In the dry hull of an underwater vehicle, batteries and electronics slide out forward as a drawer. This is the drawer's port-side bearer, one a year. Datum: the vehicle's centre line, the tray's mid-length and the lower flank of the guide's slot.

- Guide: a slot 25.8 mm high, its floor 81 mm from the centre line, open inward, with flared ends 306.5 mm ahead and aft when the drawer is in.
- Tray: 8 mm thick, 152 mm wide, underside at 3.3 mm. M3 screws from above, 71 mm out, at 0, ±151.5 and ±290 mm. The tray has 9 mm holes over the strap screws, as room for nuts.
- Four battery straps below: M4 screws 66 mm out, 20 mm ahead of and behind ±75.75 and ±227.25 mm. They are undone often.
- Front block: side face 77 mm out, M5 threads 18.3 mm up, at 316 and 344 mm ahead.
- Hull caps limit the length to 352 mm each way.
- Drawn out 394 mm, the drawer bends this bearer with 24 N m, about 112 mm aft of the datum.

The bearer needs an upright leg to run in the slot and a ledge under the tray, which is an angle. I saw it from 6061, 25 x 20 x 3 mm. The 25 mm leg leaves 0.8 mm of play in the slot.

With the drawer out, the weakest section is through a strap hole in the ledge, where the modulus is about 426 mm³: 24,000 / 426 = 56 MPa, well under the alloy's yield.

Eight 5.4 mm holes in the ledge take pressed-in nuts for the straps, since M4 threads in 3 mm of aluminium would wear out with use. Their centres lie 6 mm from the ledge's free edge, about 0.9 mm less than M4 press nuts call for, so I have the edge held in a close-fitting jig while they are pressed in; left free, it would bulge and grip them less. A ledge 1 mm wider would need no jig, but would touch the fuse holders that hang from the tray beside it. The five tray screws are seldom moved, so they get M3 threads in the ledge itself. Two 5.5 mm holes in the leg meet the front block. The aft end is sawn at 45 degrees, which helps it to find the guide when the drawer goes back in.

CAD program (CadQuery, mm):

```python
"""Port angle.

The origin is its outside lower corner at the tray's mid-length, 80 mm out from the centre line and 0.3 mm above the slot's lower flank.
X runs inboard (against the name PORT), Y ahead and Z up. The constants' heights are from the hull's axis, 22.3 mm above that flank, and their Y runs aft.
"""

import cadquery as cq

SIDES = (1, -1)
CLEARANCE = {3: 3.4, 4: 4.5, 5: 5.5, 6: 6.6, 8: 8.5}

HULL_L = 700
HULL_END = HULL_L / 2
CAP_FLOOR = 2
CAP_FLOOR_Y = HULL_END + CAP_FLOOR
TRAY_T = 8
TRAY_H = -19
DECK = TRAY_H + TRAY_T  # top of the tray
ANGLE_W, ANGLE_H, ANGLE_T, ANGLE_X, ANGLE_FROM, ANGLE_TO = 20, 25, 3, 80, -351, 320
LEDGE_H = TRAY_H - ANGLE_T  # underside of the angles
TRAY_SCREW = 3  # threaded right through the ledge
TRAY_SCREW_X, TRAY_SCREW_Y = 71, (-290, -151.5, 0, 151.5, 290)
BATTERY_Y = [151.5 * (k - 1.5) for k in range(4)]
STRAP_SCREW_X, STRAP_SCREW_Y = 66, 20
CLINCH_HOLE = 5.4  # for M4 press nuts; hold the ledge's free edge in a close-fitting jig while they are pressed in
BLOCK = (16, 44, 40)
BLOCK_SIDE_Y = 14
BLOCK_SIDE_Z = 7
BLOCK_Y = BLOCK[1] / 2 - CAP_FLOOR_Y


def angle_bar():
    """An angle with its corner on the Y axis; its tail is sawn at 45 degrees, to find the rail."""
    bar = (
        cq.Workplane("XZ", origin=(0, -ANGLE_FROM, 0))
        .polyline([(0, 0), (ANGLE_W, 0), (ANGLE_W, ANGLE_T), (ANGLE_T, ANGLE_T), (ANGLE_T, ANGLE_H), (0, ANGLE_H)])
        .close()
        .extrude(ANGLE_TO - ANGLE_FROM + 2 * ANGLE_W)
    )
    offcut = (
        cq.Workplane("XY")
        .polyline([
            (0, -ANGLE_TO),
            (ANGLE_W, -ANGLE_TO - ANGLE_W),
            (ANGLE_W, -ANGLE_TO - 2 * ANGLE_W),
            (0, -ANGLE_TO - 2 * ANGLE_W),
        ])
        .close()
        .extrude(ANGLE_H)
    )
    return bar.cut(offcut)


nuts = [(ANGLE_X - STRAP_SCREW_X, -(y + s * STRAP_SCREW_Y)) for y in BATTERY_Y for s in SIDES]
taps = [(ANGLE_X - TRAY_SCREW_X, -y) for y in TRAY_SCREW_Y]
block_screws = [(-(BLOCK_Y + s * BLOCK_SIDE_Y), DECK + BLOCK_SIDE_Z - LEDGE_H) for s in SIDES]

angle = (
    angle_bar()
    .copyWorkplane(cq.Workplane("XY"))
    .pushPoints(nuts)
    .circle(CLINCH_HOLE / 2)
    .cutBlind(ANGLE_T + 1)
    .copyWorkplane(cq.Workplane("XY"))
    .pushPoints(taps)
    .circle(TRAY_SCREW / 2)
    .cutBlind(ANGLE_T + 1)
    .copyWorkplane(cq.Workplane("YZ"))
    .pushPoints(block_screws)
    .circle(CLEARANCE[5] / 2)
    .cutBlind(ANGLE_T + 1)
)

result = angle
```
